A turntable drive runs on one row of balls between a fixed inner ring and a turning outer ring. At the top, the gap between the rings is open to mud and hose water. This part closes it. Heights count from the fixed ring's flat top face; diameters are about the slewing axis.

- The turning ring's bore is 628 mm and starts 1 mm above that face. It has a groove 3 mm high and 6 mm deep, centred 4.5 mm above the face.
- The fixed ring's face is smooth from 585 to 622 mm.
- The ring turns both ways at up to 2.5 rpm. Ball play lets it shift 0.11 mm up and down.
- Spent grease from the ball track must be able to leave here.
- It goes in from above, after the rings are together.
- Outdoors, −25 to +50 °C, always in contact with grease.
- 500 a year.

The seal has to stop water from above and let grease out from below, so its lip points away from the ball track. Hose water presses the lip onto the fixed ring's face; grease pushing from the track lifts it.

It is an endless ring pressed in nitrile rubber, which stands the grease and bends enough to go into the groove. There is no joint to leak.

The foot is 3.6 mm thick in a 3 mm groove, so it is squeezed by 17% and turns with the outer ring. It is 4.1 mm long. Squeezed, it grows to about 4.1 × 3.6 / 3 = 4.9 mm, which still fits the 6 mm depth.

The lip thins to 1.8 mm at its edge and runs at about 608 mm diameter, 7 mm in from the edge of the face. Unloaded, it would reach 0.8 mm below the face. That covers the 0.11 mm of play and leaves the rest for wear. The mould parts away from the running edge, so no flash lies there.

The model, in build123d:

```python
"""Upper seal, in its free shape. z = 0 lies 90 mm below the fixed ring's top face, which is at INNER_TOP."""

from build123d import *

EDGE = 1  # width of the lip's running edge; its multiples place the bends between foot and lip
INNER_TOP = 90
OUTPUT_IN_R = 314
LIP_PRESS = 0.8
STRIP_THICK, STRIP_FOOT, STRIP_REACH, STRIP_LIP, STRIP_KNEE = 3.6, 4.1, 10.5, 1.8, 5
UPPER_GROOVE_Z = 94.5


def outline(corners, plane=Plane.XZ):
    """A closed sketch through corners (u, v), or (u, v, radius) where one is rounded."""
    with BuildSketch(plane) as sketch:
        with BuildLine():
            Polyline([c[:2] for c in corners], close=True)
        make_face()
        for u, v, radius in (c for c in corners if len(c) == 3):
            fillet(sketch.vertices().sort_by_distance((u, v, 0))[0], radius)
    return sketch.sketch


def strip_corners(r, z, way):
    """A raceway seal whose foot sits in a groove at (r, z). Its lip reaches outward and up (way 1) or inward and down (way -1)."""
    foot, half, rise = STRIP_FOOT, STRIP_THICK / 2, UPPER_GROOVE_Z - INNER_TOP + LIP_PRESS
    corners = [(-foot, -half), (3 * EDGE, -half, STRIP_KNEE), (STRIP_REACH, rise - STRIP_LIP), (STRIP_REACH, rise), (STRIP_REACH - EDGE, rise),
               (2 * EDGE, half), (-foot, half)]
    return [(r + way * c[0], z + way * c[1], *c[2:]) for c in corners]


with BuildPart() as seal:
    revolve(outline(strip_corners(OUTPUT_IN_R, UPPER_GROOVE_Z, -1)), Axis.Z)

result = seal.part
```
